- Middle reduction in a small gearbox, free to turn on a 2 mm output axle that runs at another speed. Datum: that axle, z outboard; mm.
- The axle's knurled end, 2.06 across, is pushed through during assembly.
- Driven by: 11 teeth, module 0.5, shift +0.3, on an axis 11 away, z -2.75 to 1.05. Ratio 3:1.
- Drives: 18 teeth, module 0.75, on the same second axis, z 1.2 to 3.6. Ratio 18:11.
- A face gear's tooth tips turn at z -1.7.
- End stops: a sleeve 3.6 across at z -1.35 and a gear face at z 4.
- Tooth loads with the robot's wheel held: 10 N in, 18 N out. 360 rpm free.
- Greased. Yearly need: 20,000.

The ratios call for 33 teeth of module 0.5 and 11 of module 0.75. They are one acetal moulding, so the torque passes through solid material.

The large wheel is 1.9 mm wide, from z -1.2 to 0.7. That keeps it 0.5 mm above the face gear's tips and 0.5 mm below the wheel that its own pinion drives. The pinion is coarser because it carries 18 N instead of 10. With a shift of +0.2 and rounded roots, both sets of teeth are estimated at under 50 MPa at stall, against acetal's yield of 65; this is to be tested.

The pinion runs up to z 3.85, so the gear has 0.15 mm of play at each end. A 2.1 mm bore turns freely on the axle and lets the 2.06 mm knurl through. The gate's mark lies in a dimple 0.4 mm deep, 4.6 mm from the axis and outside the sleeve's thrust face.

The model, in FreeCAD:

```python
"""Second gear. Loose on the output axle."""

import math
import FreeCAD as App
import Part
from FreeCAD import Vector

BOX_T = 18.8
BOX_WALL = 1.2
BOX_FLOOR = BOX_T / 2 - BOX_WALL
COLLAR_STEP = 0.2
END_PLAY = 0.15
BEARING_PLAY = 0.1
THRUST = BOX_FLOOR - END_PLAY
LEAD_IN = 0.3
AXLE_D = 2
PRESSURE, BACKLASH, ROOT_ROUND = 20, 0.1, 0.3  # the root's radius is in modules
IDLER_X = -11  # the second axis, which carries both mating gears
Z_CROWN_PINION, Z_SECOND, SECOND_MODULE, CROWN_SHIFT = 11, 33, 0.5, 0.3  # each shift is the pinion's; its wheel takes what spans the centres
Z_SECOND_PINION = 11
THIRD_MODULE = 0.75
SECOND_SHIFT = 0.2
SECOND_WHEEL = (-1.2, 0.7)
OUTPUT_WHEEL = (4, THRUST - COLLAR_STEP)
GATE_R, GATE_DIMPLE = 4.6, (1.8, 0.4)  # the mark of each pin gate lies sunk, clear of the thrust faces


def polar(radius, degrees):
    return Vector(radius * math.cos(math.radians(degrees)), radius * math.sin(math.radians(degrees)), 0)


def corner_arc(before, corner, after, radius):
    """Start, middle and end of the arc that rounds a corner."""
    u, v = (before - corner).normalize(), (after - corner).normalize()
    half = u.getAngle(v) / 2
    reach = radius / math.tan(half)
    inward = (u + v).normalize()
    middle = corner + inward * (radius / math.sin(half) - radius)
    return corner + u * reach, middle, corner + v * reach


def bore(diameter, z0, z1):
    """A hole up z with a lead-in at z0."""
    r = diameter / 2
    points = [(0, z0), (r + LEAD_IN, z0), (r, z0 + LEAD_IN), (r, z1), (0, z1), (0, z0)]
    section = Part.Face(Part.makePolygon([Vector(x, 0, z) for x, z in points]))
    return section.revolve(Vector(0, 0, 0), Vector(0, 0, 1), 360)


def involute(angle):
    return math.tan(angle) - angle


def wheel_shift(teeth, pinion_teeth, module, pinion_shift):
    """The profile shift with which a wheel and its pinion span the two axles."""
    pressure, both = math.radians(PRESSURE), teeth + pinion_teeth
    working = math.acos(module * both / 2 * math.cos(pressure) / -IDLER_X)
    return both * (involute(working) - involute(pressure)) / (2 * math.tan(pressure)) - pinion_shift


def half_tooth(teeth, module, shift, radius):
    """Half the angle of an involute tooth at that radius, in degrees."""
    pressure, pitch = math.radians(PRESSURE), module * teeth / 2
    thick = module * (math.pi / 2 + 2 * shift * math.tan(pressure)) - BACKLASH / 2
    there = math.acos(min(1, pitch * math.cos(pressure) / radius))
    return math.degrees(thick / (2 * pitch) + involute(pressure) - involute(there))


def gear_outline(teeth, module, shift):
    """A spur gear with one tooth on +x; the flanks run radially from the base circle into rounded roots."""
    pitch = module * teeth / 2
    tip, base, root = pitch + module * (1 + shift), pitch * math.cos(math.radians(PRESSURE)), pitch - module * (1.25 - shift)
    flank = [(r, half_tooth(teeth, module, shift, r)) for r in (base, (base + tip) / 2, tip)]
    foot, step, edges = flank[0][1], 360 / teeth, []
    for at in (k * step for k in range(teeth)):
        rise, fall = [[polar(r, at + side * half) for r, half in flank] for side in (-1, 1)]
        near, far = polar(root, at + foot), polar(root, at + step - foot)
        next_rise = polar(base, at + step - foot)
        first = corner_arc(fall[0], near, far, ROOT_ROUND * module)
        second = corner_arc(near, far, next_rise, ROOT_ROUND * module)
        edges += [
            Part.Arc(*rise).toShape(),
            Part.LineSegment(rise[-1], fall[-1]).toShape(),
            Part.Arc(*reversed(fall)).toShape(),
            Part.LineSegment(fall[0], first[0]).toShape(),
            Part.Arc(*first).toShape(),
            Part.LineSegment(first[-1], second[0]).toShape(),
            Part.Arc(*second).toShape(),
            Part.LineSegment(second[-1], next_rise).toShape(),
        ]
    return Part.Face(Part.Wire(edges))


def toothed(teeth, module, shift, z0, z1):
    return gear_outline(teeth, module, shift).translated(Vector(0, 0, z0)).extrude(Vector(0, 0, z1 - z0))


def toothed_wheel(teeth, pinion_teeth, module, pinion_shift, z0, z1):
    return toothed(teeth, module, wheel_shift(teeth, pinion_teeth, module, pinion_shift), z0, z1)


def gate_dimple(z):
    """In a wheel's inboard face."""
    across, deep = GATE_DIMPLE
    return Part.makeCone(across / 2, (across - deep) / 2, deep, Vector(GATE_R, 0, z))


top = OUTPUT_WHEEL[0] - END_PLAY
gear = toothed_wheel(Z_SECOND, Z_CROWN_PINION, SECOND_MODULE, CROWN_SHIFT, *SECOND_WHEEL)
gear = gear.fuse(toothed(Z_SECOND_PINION, THIRD_MODULE, SECOND_SHIFT, SECOND_WHEEL[1], top)).removeSplitter()
gear = gear.cut(bore(AXLE_D + BEARING_PLAY, SECOND_WHEEL[0], top))
gear = gear.cut(gate_dimple(SECOND_WHEEL[0]))

result = gear
Part.show(result)
```
